A flat rod trips a circuit breaker whenever it is being racked. The rod slides up and down beside the mechanism's left plate and needs two guides, one above the other.

- The plate is 4 mm thick, with a hole of 6 for each guide. Distances are from its outer face.
- The rod is 3 thick and runs from 15 to 18, outside a gear wheel and clutch that reach out to 13.
- Each guide works in an upright slot in the rod, 6.2 wide. The rod must not come off, and must not wander in or out by more than about 0.1.
- A flag swings 0.2 from the plate's inner face, right across the upper hole.
- The cam under the rod pushes it sideways as it lifts: allow 50 N on one guide.
- Dry indoor air.
- Two per breaker, so 4,000 a year.

The rod runs 15 mm off the plate, so each guide is a stepped stud: a spigot in the plate, a thick spacer, and a thin journal for the slot. I turn it from C45.

The spigot is pressed in from outside and is 3.5 long. Any head or riveted end on the inside would catch the flag, which passes only 0.2 away. A spigot of the full 4 could catch it too: rolled 4 mm plate may be 0.3 thin, and the spigot would then stand 0.3 out on the inside. At 3.5 it ends 0.2 short of the inner face even in that plate. At 6.03 in diameter it is 0.03 tight in its hole. The stud is blackened, because that adds almost no thickness and leaves this fit alone.

The spacer is 10 in diameter and 14.9 long. The journal is 5.95 in diameter and 3.2 long, so the 3 mm rod has 0.1 free on each face. A groove behind it takes an E-clip, which keeps the rod on.

The weakest section is the spigot at the plate: 50 N x 16.5 mm = 0.83 N m, over 21.5 mm³ = 38 MPa.

The model, in FreeCAD:

```python
"""Interlock stud. Pressed into the left plate, whose face is z = 0."""

import FreeCAD as App
import Part
from FreeCAD import Vector

PLAY = 0.2  # end play of the rod, both faces together
RUN = 0.05  # off the journal's diameter, so that the rod slides freely
TIGHT = 0.03  # on a pin that is pressed in
E_CLIP = {3: (2.3, 6, 0.6), 4: (3.2, 7, 0.6), 6: (5, 11, 0.7), 8: (6, 12, 0.7), 10: (8, 16, 1), 12: (9, 18.5, 1.1), 16: (12, 23, 1.3)}  # by shaft: groove, outside, thickness
INTERLOCK_X = (-61, -58)
PLATE_IN = 39
PLATE_T = 4
PLATE_OUT = PLATE_IN + PLATE_T


def stepped(*steps, start=0, edge=0.3):
    """Half the section of a turned piece along z, from steps (diameter, length), with both ends chamfered."""
    points, z = [], start
    for d, length in steps:
        points += [(d / 2, z), (d / 2, z + length)]
        z += length
    first, last = points[0][0], points[-1][0]
    corners = [(0, start), (first - edge, start), (first, start + edge), *points[1:-1], (last, z - edge), (last - edge, z), (0, z)]
    return Part.Face(Part.makePolygon([Vector(x, 0, h) for x, h in [*corners, corners[0]]]))


def clip_end(d):
    """The groove for an E-clip and the end of the pin beyond it."""
    groove, _, t = E_CLIP[d]
    return [(groove, t + 0.05), (d - RUN, d / 5)]


def span(pair):
    return pair[1] - pair[0]


reach = -INTERLOCK_X[1] - PLATE_OUT - PLAY / 2
spigot = PLATE_T - 0.5  # stays inside a plate that is rolled thin, clear of the flag
section = stepped((6 + TIGHT, spigot), (10, reach), (6 - RUN, span(INTERLOCK_X) + PLAY), *clip_end(6), start=-spigot)
stud = section.revolve(Vector(0, 0, 0), Vector(0, 0, 1), 360)

result = stud
Part.show(result)
```
